- Seals a sheet cover on a rectangular cable well, so that rain can't run into the hull below.
- Datum: centre of the well.
- Well: walls 4.76 mm thick, their middles at x = ±127.5 and y = ±114. A screw frame, flush with their tops, reaches 9 mm inward from those middles and has a 9 mm radius lug at each screw.
- Screws M5 at (±117.5, ±104), (±39.5, ±104), (117.5, ±35) and (-117.5, ±54).
- Round each screw a solid spacer, 12 mm across and 2 mm high, sets the gap under the cover.
- The cover's edges lie at x = ±132.5.
- Outdoors, -10 to 45 °C. The cover comes off for service.
- One in each robot, 30 a year.

The gap is fixed at 2 mm, so thickness decides the seal. Closed-cell foam of 3 mm is squeezed by a third: enough to follow welded plate, and soft enough for M5 screws about 80 mm apart on the long sides. I cut it in one piece from sheet with an adhesive back, which keeps it on the cover when that is lifted. A single band has no joints at the corners.

It covers the wall tops and the frame, 14 mm wide, and ends flush with the cover's edges at x = ±132.5. At each screw it widens into the same 9 mm lug as the frame, so foam passes on the inner side of every hole as well.

The twelve holes are 11.5 mm. They grip the 12 mm spacers and leave no ring-shaped gap for water.

CAD program (FreeCAD, mm):

```python
"""Well gasket. The centre of the well lies at x = -292.5, y = 0. The face on the cover is z = 0, and the foam reaches down to z = -3."""

import FreeCAD as App
import Part
from FreeCAD import Vector

T_GASKET = 3
LIMITER_HOLE = 11.5
FRONT_WEB_X = -165
COVER_X = -420
WELL_Y = 114
WELL_LAP = 5
WELL_LEDGE, WELL_INSET, WELL_LUG_R = 9, 10, 9  # from the middle of its walls
WELL_SCREWS = [(x, side * y) for side in (-1, 1) for x, y in ((FRONT_WEB_X - WELL_INSET, 35), (COVER_X + WELL_INSET, 54), *[(x, WELL_Y - WELL_INSET) for x in (FRONT_WEB_X - WELL_INSET, -253, -332, COVER_X + WELL_INSET)])]


def oblong(x0, x1, y0, y1, t, radius=0):
    """A rectangular plate from z = 0 down to z = -t. Its corners can be rounded."""
    plate = Part.makeBox(x1 - x0, y1 - y0, t, Vector(x0, y0, -t))
    if radius:
        corners = [e for e in plate.Edges if e.BoundBox.ZLength > t / 2]
        plate = plate.makeFillet(radius, corners)
    return plate


def well_rim(lap, t, holes):
    """A band round the well from lap outside the middle of its walls, with a lug at each screw."""
    opening = oblong(COVER_X + WELL_LEDGE, FRONT_WEB_X - WELL_LEDGE, WELL_LEDGE - WELL_Y, WELL_Y - WELL_LEDGE, t)
    opening = opening.cut([Part.makeCylinder(WELL_LUG_R, t, Vector(x, y, -t)) for x, y in WELL_SCREWS])
    rim = oblong(COVER_X - lap, FRONT_WEB_X + lap, -WELL_Y - lap, WELL_Y + lap, t, 2)
    rim = rim.cut(opening)
    rim = rim.cut([Part.makeCylinder(holes / 2, t + 2, Vector(x, y, -t - 1)) for x, y in WELL_SCREWS])
    return rim.removeSplitter()


result = well_rim(WELL_LAP, T_GASKET, LIMITER_HOLE)
Part.show(result)
```
